- Tail fairing round an aircraft's rear motor. It closes the fuselage's shape and lets cooling air out.
- Datum: the firewall's rear face, on the motor's axis; distances run aft.
- The fuselage ends there as a rounded box, 82 from the axis to each side and below. Its top is cut flat under the wing, 83 above the axis, with square corners.
- The wing's underside passes 83.8 above the axis and ends 12 aft.
- The motor is 63 in diameter and lies from 23 to 78. Its outer case spins.
- The propeller hub starts at 83.
- Four M4 nuts in the firewall, 57 to each side, at 37 below and 52 above the axis. Screws must be reached from behind with the motor fitted.
- Air enters elsewhere through 800 mm²; the outlet should be at least twice that.
- Warm exhaust air, sun; 150 a year.

From a rounded box to a circle in 66 mm, with screw wells inside: this shape would need a costly tool, and 150 a year don't justify one. Printed in PA12 powder it needs none, and the nylon stands warm air from the motor.

It ends in an 84 mm circle. Inside that, the motor leaves a ring nearly 9 wide, about 2000 mm², two and a half times the inlet. The end is 17 ahead of the propeller hub. The upper edge starts 82 above the axis and stays 1.8 below the wing. The cowl's upper corners are rounded and the fuselage's are square, so a step of about 10 mm is left at each. The firewall closes it, and it costs a little drag.

The inner surface is offset by 1.56, which leaves about 1 mm where the wall slopes most. The cowl carries only air load.

At each screw a 13 mm boss runs back from the firewall. A 9.6 well in it leads a long key straight to the screw head, which sits on a 3 mm floor with a 4.5 hole. So, with the propeller off, the cowl comes off past the motor with four screws.

The model, in CadQuery:

```python
"""Cowl. The origin is on the firewall's rear face, on the motor's axis; z runs aft and y up.

Stations and heights in the constants count from the aircraft's nose and from the ground.
"""

import math
import cadquery as cq

SIDES = {"Left": -1, "Right": 1}
SEAM = 0.4  # half of an open seam
CLEAR = {2.2: 2.6, 3: 3.4, 4: 4.5, 5: 5.5, 6: 6.6}  # clearance holes
POD_ROWS = [  # x, half width, belly, widest line, crown, fullness below, fullness above
    (0, 0, 283, 283, 283, 2.1, 2.1),
    (10, 30, 257, 284, 314, 2.1, 2.1),
    (35, 55, 240, 287, 344, 2.2, 2.2),
    (80, 78, 229, 296, 380, 2.4, 2.3),
    (150, 100, 222, 306, 410, 2.7, 2.3),
    (250, 115, 216, 314, 432, 3, 2.3),
    (350, 119, 213, 316, 435, 3.2, 2.3),
    (460, 117, 212, 316, 426, 3.2, 2.3),
    (570, 115, 212, 316, 424, 3.2, 2.3),
    (650, 113, 212, 316, 435, 3.2, 2.6),
    (710, 112, 212, 316, 442, 3.2, 5.5),
    (830, 109, 212, 318, 442, 3.2, 5.5),
    (915, 101, 214, 320, 440, 3.2, 5),  # the tail of the pod
    (965, 91, 224, 322, 436, 3.1, 5),
    (997, 82, 238, 325, 432, 3, 5),
]
TAPER_END, POD_END = POD_ROWS[-1][0], 1010  # round the firewall the shell runs straight
WING_X = 652
WING_Z = 405
ROOT_CHORD = 370
WING_WALL = 0.8
WING_FOIL = {
    1: [(0, 0.02), (0, 0.104), (0.18, 0.114), (0.5, 0.125), (0.76, 0.06)],
    -1: [(0, 0.02), (0, -0.024), (0.046, -0.0318), (0.055, -0.0315), (0.13, -0.029)],
}
THRUST_Z = 320
COWL_LONG, COWL_EXIT, COWL_WALL, COWL_SCREWS = 66, 84, 1.2, (57, 283, 372)


def sin(degrees):
    return math.sin(math.radians(degrees))


def cos(degrees):
    return math.cos(math.radians(degrees))


def pod_row(x):
    """The row at x, on curves that pass through the given rows and never overshoot them."""
    at = [math.sqrt(row[0]) for row in POD_ROWS]
    s = math.sqrt(x)
    k = min(max(sum(a <= s for a in at) - 1, 0), len(at) - 2)
    h, t, out = at[k + 1] - at[k], (s - at[k]) / (at[k + 1] - at[k]), []
    for column in list(zip(*POD_ROWS))[1:]:
        rates = [(column[i + 1] - column[i]) / (at[i + 1] - at[i]) for i in range(len(at) - 1)]
        slopes = [rates[0], *(2 * p * q / (p + q) if p * q > 0 else 0 for p, q in zip(rates, rates[1:])), rates[-1]]
        out.append((1 + 2 * t) * (1 - t) ** 2 * column[k] + t * (1 - t) ** 2 * h * slopes[k] + t * t * (3 - 2 * t) * column[k + 1] + t * t * (t - 1) * h * slopes[k + 1])
    return out


def saddle_z(x):
    """The pod's edge under the wing."""
    return WING_Z + flat_z(WING_FOIL, -1, ROOT_CHORD - (x - WING_X), WING_WALL + 2 * SEAM)


def cowl_section(t, inset):
    half, belly, mid, _, below, _ = pod_row(TAPER_END)
    blend = lambda front, rear, power: front + (rear - front) * t**power
    half, belly, mid = blend(half, COWL_EXIT / 2, 1.3), blend(belly, THRUST_Z - COWL_EXIT / 2, 1.1), blend(mid, THRUST_Z, 1)
    crown, below, above = blend(saddle_z(POD_END) - 1, THRUST_Z + COWL_EXIT / 2, 1.7), blend(below, 2, 1), blend(6, 2, 0.7)
    points = []
    for angle in range(-90, 270, 15):
        n, high = (above, crown - mid) if sin(angle) > 0 else (below, mid - belly)
        r = (abs(cos(angle)) ** n + abs(sin(angle)) ** n) ** (-1 / n)
        points.append(cq.Vector((half - inset) * r * cos(angle), mid - THRUST_Z + (high - inset) * r * sin(angle), t * COWL_LONG))
    return cq.Wire.assembleEdges([cq.Edge.makeSpline(points, periodic=True, parameters=list(range(len(points) + 1)))])


COWL_HOLES = [(side * COWL_SCREWS[0], z - THRUST_Z) for side in SIDES.values() for z in COWL_SCREWS[1:]]


def slope(shape, face):
    """How fast the straight rear part of a face (1 upper, -1 lower) rises toward the front."""
    return shape[face][-1][1] / (1 - shape[face][-1][0])


def flat_z(shape, face, ahead, lift):
    """Height of the straight part, so far ahead of the trailing edge, lift outside the skin's inner side."""
    return slope(shape, face) * ahead + face * lift * math.hypot(1, slope(shape, face))


outer, inner = [cq.Solid.makeLoft([cowl_section(k / 4, inset) for k in range(5)]) for inset in (0, COWL_WALL * 1.3)]
posts = cq.Workplane("XY").pushPoints(COWL_HOLES).circle(6.5).extrude(1.5 * COWL_LONG, both=True)
room = cq.Workplane(obj=inner).cut(posts)
screws = cq.Workplane("XY").pushPoints(COWL_HOLES).circle(CLEAR[4] / 2).extrude(5, both=True)
heads = cq.Workplane("XY", origin=(0, 0, 3)).pushPoints(COWL_HOLES).circle(4.8).extrude(COWL_LONG)
cowl = cq.Workplane(obj=outer).cut(room).cut(screws).cut(heads)

result = cowl
```
